Under a drone's belly, two springy leg hoops are each held at two points, in rubber bushes. The part wanted here holds one bush.

Datum: the hoop's axis at the bush; x along the hoop, y across it, z up.
- Bush: 21 mm wide, round above the axis and square below, 15 mm long between its end flanges. It must go in from below.
- Belly: 32 mm up, thin sheet. Behind it runs a beam only 6.35 mm thick in y, with two M3 threads at x = ±3.5 mm.
- Payload board: its top is 11 mm down. It closes the bush's seat, and is held by M3 screws from below at y = ±13.75 mm.
- Load from a landing on one skid: 622 N up or 352 N down.
- The hoop rocks a little in its rubber as it springs.
- Outdoor use, wet grass.
- Yearly need: 1,200.

The force has to reach a narrow beam and not the sheet beside it. So the part is a saddle on a slim stem, 9 mm wide, that stands right under the beam.

The saddle's arch is 2 mm thick and follows the bush. Its feet widen to 6.5 mm on each side, where the board's screws find their M3 threads. A 6.5 mm blend leads from arch to stem.

Two screws go up inside the stem through 6 mm counterbores, which stop 2 mm below the belly. Short M3 x 8 screws are then enough, and their heads are reached through the open saddle before the bush goes in.

Apart from those holes, every face follows one profile, 15 mm long. It can be milled from flat 6061 bar in one outline, then drilled in a jig. Clear anodising stands the wet.

The part in build123d (millimetres):

```python
"""Leg mount. A saddle over the bush, on a stem; its y points up. Two screws go up its stem and through the belly into a beam, two more hold the bottom board under it."""

import math
from build123d import *

def sin(degrees):
    return math.sin(math.radians(degrees))


def cos(degrees):
    return math.cos(math.radians(degrees))


def asin(value):
    return math.degrees(math.asin(value))


def atan(rise, run):
    return math.degrees(math.atan2(rise, run))


DECK = 399
M3_CLEAR = 3.4
BELLY = 62
MOUNT_Z = 305
MOUNT_L, MOUNT_WALL, MOUNT_STEM, MOUNT_BLEND, MOUNT_DROP, MOUNT_FOOT_W, MOUNT_FOOT_H = 15, 2, 9, 6.5, 11, 6.5, 8.5
STEM_PITCH = 7
STEM_BORE = 6
STEM_SEAT = 2
MOUNT_THREAD = 7.5
BUSH_W = 21
MOUNT_TOP, MOUNT_PITCH = DECK - BELLY - MOUNT_Z, BUSH_W + MOUNT_FOOT_W


def arch(half, drop):
    """Round above the leg's axis, square below it."""
    with BuildSketch() as outline:
        Circle(half)
        split(bisect_by=Plane.XZ, keep=Keep.BOTTOM)
        Rectangle(2 * half, drop, align=(Align.CENTER, Align.MAX))
    return outline.sketch


def leg_mount_outline():
    ring, foot, ankle = BUSH_W / 2 + MOUNT_WALL, BUSH_W / 2 + MOUNT_FOOT_W, MOUNT_FOOT_H - MOUNT_DROP
    touch = atan(ankle, foot) + 90 - asin(ring / math.hypot(foot, ankle))
    flank = [(foot, -MOUNT_DROP), (foot, ankle), (ring * cos(touch), ring * sin(touch))]
    with BuildSketch() as outline:
        add(arch(ring, MOUNT_DROP))
        Polygon(*flank, *((-x, y) for x, y in reversed(flank)), align=None)
        Rectangle(MOUNT_STEM, MOUNT_TOP, align=(Align.CENTER, Align.MIN))
        fillet([v for v in outline.vertices() if abs(abs(v.X) - MOUNT_STEM / 2) < 0.01 and v.Y < ring], MOUNT_BLEND)
        add(arch(BUSH_W / 2, MOUNT_DROP), mode=Mode.SUBTRACT)
    return outline.sketch


with BuildPart() as mount:
    extrude(leg_mount_outline(), MOUNT_L / 2, both=True)
    with Locations([Pos(0, 0, side * STEM_PITCH / 2) * Rot(90, 0, 0) for side in (-1, 1)]):
        CounterBoreHole(M3_CLEAR / 2, STEM_BORE / 2, MOUNT_TOP - STEM_SEAT)
    with Locations([Pos(side * MOUNT_PITCH / 2, -MOUNT_DROP, 0) * Rot(90, 0, 0) for side in (-1, 1)]):
        Hole(1.5, MOUNT_THREAD)  # M3

result = mount.part
```
